Two subminiature microswitches in a valve gearbox must trip at exactly the right point of a cam, so their carrier has to be set at assembly and then stay put. The switches are stacked, each 6.4 mm thick, and held by two long M2 screws 9.5 mm apart. Their solder terminals stick out up to 9.3 mm behind the line of those screws, starting 1.6 mm above the carrier. The housing gives two flat pads with M4 tapped holes 30 mm apart, centred on the same line. The carrier must move at least 1.5 mm each way, towards the cam and back. Forces are a few newtons, in greasy but dry air. One goes in each valve, 3,000 a year.

A flat sheet part does this. It is laser cut from 2 mm galvanised DX51D, since 3,000 a year doesn't call for a press tool, and zinc is protection enough inside a closed box.

The thickness is set by the M2 threads tapped straight into the plate: 2 mm gives five turns, so no loose nuts are needed under the switches.

The plate measures 40 × 12 mm. At each end a slot 4.5 mm wide allows 1.5 mm of travel each way along the cam's direction. The M4 screws clamp it through washers once the trip point is right.

The rear edge is notched 3 mm deep over a width of 20 mm. That takes the sheet away from under most of the terminals, so soldered joints and leads don't touch it.

CAD program (CadQuery, mm):

```python
"""Switch plate."""

import cadquery as cq

MICRO_PITCH = 9.5
CARRIER_T = 2
CARRIER_SPAN = 30
CARRIER_W = 12
CARRIER_SET = 1.5
MICRO_HOLES, CARRIER_SLOTS = ([(s * pitch / 2, 0) for s in (-1, 1)] for pitch in (MICRO_PITCH, CARRIER_SPAN))
M4_CLEAR = 4.5


def carrier_corners():
    """Notched under the switches' terminals."""
    x, y, notch = CARRIER_SPAN / 2 + 5, CARRIER_W / 2, 10
    return [(-x, y), (x, y), (x, -y), (notch, -y), (notch, -3), (-notch, -3), (-notch, -y), (-x, -y)]


plate = (
    cq.Workplane("XY")
    .polyline(carrier_corners())
    .close()
    .extrude(CARRIER_T)
    # notch corners, then outer corners
    .edges("|Z exc (<X or >X)")
    .fillet(1)
    .edges("|Z and (<X or >X)")
    .fillet(3)
)

plate = (
    plate.faces(">Z")
    .workplane(origin=(0, 0, 0))
    .pushPoints(CARRIER_SLOTS)
    .slot2D(2 * CARRIER_SET + M4_CLEAR, M4_CLEAR, 90)
    .cutThruAll()
    .pushPoints(MICRO_HOLES)  # M2
    .circle(1)
    .cutThruAll()
)

result = plate
```
